Soft PVC tube, 4.5 mm outside and 3 mm inside, joins two toy water cylinders that see up to 2 bar. This piece must keep the tube on a cylinder's nipple and come off again for refilling, by hand. Measured from the cylinder's axis, the barrel's outside lies at 8 mm, and the nipple has a neck of 4.55 mm diameter out to 10.7 mm, then a 3.2 mm stem from 11 to 16 mm with a 3.6 mm barb at 14 mm; the tube's end butts on the neck. There are 200,000 to make each year.

Water at 2 bar pushes the tube off with only 0.2 × 8 = 1.6 N, but a child also tugs at it. A plain sleeve slid over the tube is meant to answer both, with no clip or thread.

It is 7.5 mm long. The first 2.5 mm have a 4.53 mm bore, which grips the 4.55 mm neck. From there the bore opens slightly to 4.6 mm, so the tube can enter. Over the barb about 0.49 mm remain for the tube's 0.75 mm wall, and that squeeze holds and seals it.

A flange 7.4 mm across and 2 mm thick at the outer end gives the fingers an edge to pull on, 6 mm clear of the barrel. The body is 6 mm across at the inner end and widens to 6.2 mm at the flange, so that it leaves the mould. At the inner end a flange would lie 0.5 mm from the barrel, where fingers cannot get behind it. There a 7.8 mm ring of ABS with a 4.5 mm bore, a 0.05 mm press on the neck, would take about 7.6 MPa × 31 mm² × 0.3 = 71 N to draw off. The slimmer sleeve in acetal has a press of 0.02 mm and takes about 2.4 MPa × 31 mm² × 0.2 = 15 N. Each 0.01 mm of bore changes that by about 7 N, so the core pin is ground to suit the moulded necks. A tug on the tube drags the sleeve outward too, and then only these 15 N and the tube's grip on the barb resist it. Whether that holds against a child must be tried on moulded parts. So must the drag of the squeezed tube, which adds to the 15 N when the sleeve is drawn off.

ABS is stiff enough to keep the squeeze, but the plasticiser in soft PVC crazes and cracks ABS that stays stretched, as this sleeve does. It is therefore moulded in acetal, which is as stiff and resists the plasticiser. The sleeve is injection moulded over a core pin, parted at the flange.

CAD program (build123d, mm):

```python
"""Tube collar. z runs outward along the nipple from the collar's inner end, which lies 8.5 mm from the cylinder's axis."""

import math
from build123d import *

TUBE_D, TUBE_FROM, COLLAR_FROM, COLLAR_L = 4.5, 11, 8.5, 7.5
GRIP_D, FLANGE_D, FLANGE_T = 4.53, 7.4, 2  # in acetal; the grip is a press of 0.02 on the neck, and the flange lies at the outer end


def corners(points):
    """Each corner with the directions that lead into it and out of it, and its radius."""
    spots = [Vector(*p[:2]) for p in points]
    for k, (spot, p) in enumerate(zip(spots, points)):
        yield spot, (spot - spots[k - 1]).normalized(), (spots[(k + 1) % len(spots)] - spot).normalized(), p[2] if len(p) > 2 else 0


def sides(points, z):
    """The lines and arcs of an outline at height z."""
    turns, up = [], Vector(0, 0, z)
    for spot, a, b, r in corners(points):
        half = math.radians(a.get_angle(b)) / 2
        reach = r * math.tan(half)
        turns.append((spot - a * reach + up, r and spot + (b - a).normalized() * (r / math.cos(half) - r) + up, spot + b * reach + up))
    edges = []
    for (start, middle, end), following in zip(turns, turns[1:] + turns[:1]):
        edges += [Edge.make_three_point_arc(start, middle, end)] if isinstance(middle, Vector) else []
        edges.append(Edge.make_line(end, following[0]))
    return edges


def turned(profile):
    """A profile of (radius, z) corners revolved about z."""
    return Solid.revolve(Plane.XZ * Face(Wire(sides(profile, 0))), 360, Axis.Z)


with BuildPart() as collar:
    add(turned([(GRIP_D / 2, 0), (3, 0), (3.1, COLLAR_L - FLANGE_T), (FLANGE_D / 2, COLLAR_L - FLANGE_T), (FLANGE_D / 2, COLLAR_L), (TUBE_D / 2 + 0.05, COLLAR_L), (GRIP_D / 2, TUBE_FROM - COLLAR_FROM)]))

result = collar.part
```
